Seal needed for a vacuum robot's dust bin, 400,000 a year, two in each robot.

Both go round the same window in the bin's flat rear wall: 88 wide, 34 high, corners of 3. One seals the outside of that wall to the bay in which the bin stands. The other, inside, seals the wall to a filter cassette 96 x 46, whose own opening is also 88 x 34. Each gap is about 1 mm when the bin is in place, and varies with the mouldings by a few tenths.

Suction reaches 25 kPa. The bin is lifted out and pushed back by hand about once a week, and the outer seal rubs on the bay as it goes. Fine dust is always present. The air opening must not get smaller.

A gap of 1 mm that varies by tenths calls for something soft, so that the user can still push the bin in by hand. Closed-cell foam 1.5 mm thick is squeezed by a third, and still touches if the gap opens to 1.3. Solid rubber would need far more force for the same take-up.

The frame is 96 x 42 mm outside and 88 x 34 inside, so it is 4 mm wide all round and leaves the air opening whole. The corners have radii of 6 and 3. The width of 96 matches the cassette's, and the same piece serves on both sides of the wall.

Suction pulls the frame inward with 0.025 MPa x 1 mm = 0.025 N per mm of length. Over a 4 mm bonded width that is 0.006 MPa, little for an adhesive. A flat frame is cut from sheet with a steel-rule die.

CAD program (FreeCAD, mm):

```python
"""Bin gasket."""

import FreeCAD as App
import Part
from FreeCAD import Vector

GASKET_T = 1.5
BIN_WINDOW = (88, 34)


def oblong(width, height, thickness, r):
    box = Part.makeBox(width, height, thickness, Vector(-width / 2, -height / 2, 0))
    corners = [e for e in box.Edges if e.BoundBox.ZLength > thickness / 2]
    return box.makeFillet(r, corners)


GASKET = (BIN_WINDOW[0] + 8, BIN_WINDOW[1] + 8)


def make_bin_gasket():
    return oblong(*GASKET, GASKET_T, r=6).cut(oblong(*BIN_WINDOW, GASKET_T, r=3))


result = make_bin_gasket()
Part.show(result)
```
